- Keeps twenty glued magnets on a servo rotor, and any chips out of the air gap
- Magnets: tops 15.25 mm from the axis, over a length of 33 mm; 2.53 g each, centred about 13.8 mm from the axis, in two rows of ten, each 16.5 mm long
- A brass ring, 30.6 mm across and 2 mm thick, closes each end of the rotor
- Stator bore: 31.6 mm; leave at least 0.25 mm of running clearance a side
- Slid on lengthwise over wet adhesive, which needs 0.05 mm or more all round
- 6,000 rpm, about 110 °C
- It must not short the magnets' flux
- Quantity: 100,000 a year

Between magnet tops and stator there is 0.55 mm a side, and all of it weakens the field, so the question is how thin the wall can be.

At 6,000 rpm a magnet pulls outward with 0.00253 x 628² x 0.0138 = 14 N. Ten in a row put 10 x 14 / 2π = 22 N into the wall, over 16.5 x 0.15 mm: about 9 MPa. Stainless 304 carries that easily at 0.15 mm, and being practically non-magnetic it doesn't bridge the poles.

With 31 mm outside, the running clearance is 0.3 mm. The 30.7 mm bore leaves 0.1 mm for adhesive over the magnets and 0.05 over the brass rings, which also lead the tube on straight.

It's cut by laser from thin-walled tube to 37 mm, so it reaches over both rings and is bonded to them as well. A saw's teeth would catch in a 0.15 mm wall and crumple it. A plain tube needs no tool of its own.

CAD program (FreeCAD, mm):

```python
"""Magnet sleeve. The rear balance ring leads it over the magnets, which leave it 0.1 a side for glue, 0.05 at the least."""

import FreeCAD as App
import Part
from FreeCAD import Vector

SHEET = 0.5
SHEETS = 66
ROTOR_D = 31
ROTOR_SLEEVE_T = 0.15
BALANCE_T = 2
STACK_L = SHEET * SHEETS
outside = ROTOR_D
inside = ROTOR_D - 2 * ROTOR_SLEEVE_T
height = STACK_L + 2 * BALANCE_T

sleeve = Part.makeCylinder(outside / 2, height)
bore = Part.makeCylinder(inside / 2, height + 2, Vector(0, 0, -1))

result = sleeve.cut(bore)
Part.show(result)
```
